- Shuts the place where the power lead enters a servo motor, to IP55.
- Datum: the motor's flat top, at the middle of the lead's strap; y rearward, x across.
- The 7 mm lead lies along y, axis 5.75 above the face, and is already soldered and strapped. A rubber neck round it, 8.25 wide, stands at y −3.9 to −1.9.
- To be covered: the strap, 16.2 wide, 9.55 high, y ±1.9; solder joints out to x ±7.1 and y 8.4; the 1.6 mm earth core, which bends down into the motor behind them, near the middle, and reaches y 10.2.
- Foam gasket 0.8 thick under the rim, to work at 0.55.
- M2 threads in the face at x ±8, y 12.8, for screws 10 long. The level face ends at y 15.
- Free length: y −12 to 16, between a label and another clamp.
- The metal below gets hot, up to about 100 °C.
- 50,000 a year.

The lead is fixed before the cap arrives, so the cap has to come straight down over it. Its doorway is therefore an arch open at the bottom, 8 mm wide, which pinches the 8.25 mm rubber neck. An open shell with 1° of draft moulds without slides; glass-filled PBT takes the warmth.

The shell is 20.5 wide, 19.5 long and 11.1 high with 1.5 mm walls. On the gasket its roof clears the strap by 0.6 mm. The upper edges slope down at the sides and rear.

Screws alone would crush the foam unevenly. Four feet stand 0.55 mm below the rim and set its squeeze on the metal. The rear pair reaches from the screws back to y 15, behind the screws' pull, so tightening presses the front pair down too. The screws sit in corner notches on ledges 5.6 mm high, in solid columns outside the sealed room.

The model, in CadQuery:

```python
"""Lead cap. Its origin, the middle of the rim's front edge, lies at y -4 from the brief's datum and 0.55 above the motor's top, on the squeezed gasket."""

from math import radians, tan
import cadquery as cq

COVER_AT = 64
CORE_DRAFT = 3
CLEAR = {2: 2.4, 2.5: 2.9, 3: 3.4}
CAP_AT, CAP_W, CAP_L, CAP_H, CAP_TOP_W, CAP_SHOULDER = 45, 20.5, 19.5, 11.1, 12, 8.6
CAP_TOP_L, CAP_REAR_H, CAP_NOTCH, CAP_LEDGE, CAP_SCREW = 13.3, 7.8, (5.7, 14), 5.6, (8, 16.8)
CAP_DRAFT = 1
CAP_EDGE_R = 0.4
POWER_H = 5.2
BUSH_D = 8
GASKET_GAP = 0.55
GASKET_LIP = 1
CAP_WALL, GASKET_WEB, FRONT_FOOT, FRONT_FOOT_AT, REAR_FOOT_W = 1.5, 3, (1.2, 1.3), 7, 4


def slope(length, angle):
    return length * tan(radians(angle))


CAP_SCREWS = [(side * CAP_SCREW[0], CAP_SCREW[1]) for side in (1, -1)]


def rounded_rect(width, length, r):
    return cq.Sketch().rect(width, length).vertices().fillet(r)


def cap_notches(depth, wall=0.0):
    """The notches over the screws, from the cap's top down to depth."""
    return (
        cq.Workplane("XY", origin=(CAP_NOTCH[0] + 5, CAP_NOTCH[1] + 5, CAP_H))
        .placeSketch(rounded_rect(10 + 2 * wall, 10 + 2 * wall, 1.5 + wall))
        .extrude(-depth, taper=CAP_DRAFT)
        .mirror("YZ", (0, 0, 0), union=True)
    )


def cap_body(wall=0.0):
    """The cap from outside, or with a wall the room inside it. Its origin is the middle of its lower front edge."""
    side_slope, rear_slope = (CAP_H - CAP_SHOULDER) / (CAP_W - CAP_TOP_W) * 2, (CAP_H - CAP_REAR_H) / (CAP_L - CAP_TOP_L)
    body = (
        cq.Workplane("XY", origin=(0, CAP_L / 2, 0))
        .placeSketch(rounded_rect(CAP_W - 2 * wall, CAP_L - 2 * wall, 0.8))
        .extrude(CAP_H - wall, taper=CAP_DRAFT)
    )
    slopes = [
        cq.Plane((side * CAP_TOP_W / 2, 0, CAP_H), (0, 1, 0), (side * side_slope, 0, 1)) for side in (1, -1)
    ] + [cq.Plane((0, CAP_TOP_L, CAP_H), (1, 0, 0), (0, rear_slope, 1))]
    for plane in slopes:
        body = body.cut(cq.Workplane(plane).workplane(offset=-wall).rect(60, 60).extrude(30))
    return body.edges().filter(lambda edge: edge.BoundingBox().zmin > CAP_LEDGE).fillet(CAP_EDGE_R)


def cap_room():
    return cap_body(CAP_WALL).cut(cap_notches(CAP_H, CAP_WALL))


def arch(y, width, foot, axis):
    """Across the lead at y: round about the lead's axis, with drafted sides down to foot."""
    spread = width / 2 + slope(axis - foot, CAP_DRAFT)
    return (
        cq.Workplane("XZ", origin=(0, y, 0))
        .moveTo(width / 2, axis)
        .lineTo(spread, foot)
        .lineTo(-spread, foot)
        .lineTo(-width / 2, axis)
        .threePointArc((0, axis + width / 2), (width / 2, axis))
        .close()
    )


def cap_doorway():  # open under the lead, so that the cap comes down over it when it is soldered and clamped
    return arch(-1, BUSH_D, 0, POWER_H).extrude(-(CAP_WALL + 2))


window, rib = CAP_W / 2 + GASKET_LIP - GASKET_WEB - 0.1, CAP_SHOULDER + 0.25
cap = cap_body().cut(cap_notches(CAP_H - CAP_LEDGE)).cut(cap_room()).cut(cap_doorway())

# Four feet set the gasket's squeeze. The rear ones stand behind the screws, which so press the front ones down as well
ribs = (
    cq.Workplane("XY", origin=(0, 0, rib))
    .pushPoints([(side * (window + 0.2), FRONT_FOOT_AT) for side in (1, -1)])
    .rect(2 * FRONT_FOOT[0] + 0.4, FRONT_FOOT[1])
    .extrude(-rib, taper=CAP_DRAFT / 2)
)
front_feet = (
    cq.Workplane("XY")
    .pushPoints([(side * (window - FRONT_FOOT[0] / 2 + 0.05), FRONT_FOOT_AT) for side in (1, -1)])
    .rect(FRONT_FOOT[0] - 0.1, FRONT_FOOT[1] - 0.2)
    .extrude(-GASKET_GAP, taper=CORE_DRAFT)
)
rear_foot_l = COVER_AT - CAP_AT - CAP_SCREW[1]
rear_feet = (
    cq.Workplane("XY")
    .pushPoints([(x, y + rear_foot_l / 2) for x, y in CAP_SCREWS])
    .rect(REAR_FOOT_W, rear_foot_l)
    .extrude(-GASKET_GAP, taper=CORE_DRAFT)
)
screw_holes = (
    cq.Workplane("XY", origin=(0, 0, -GASKET_GAP))
    .pushPoints(CAP_SCREWS)
    .circle(CLEAR[2] / 2)
    .extrude(CAP_H)
)

result = cap.union(ribs).union(front_feet).union(rear_feet).cut(screw_holes)
```
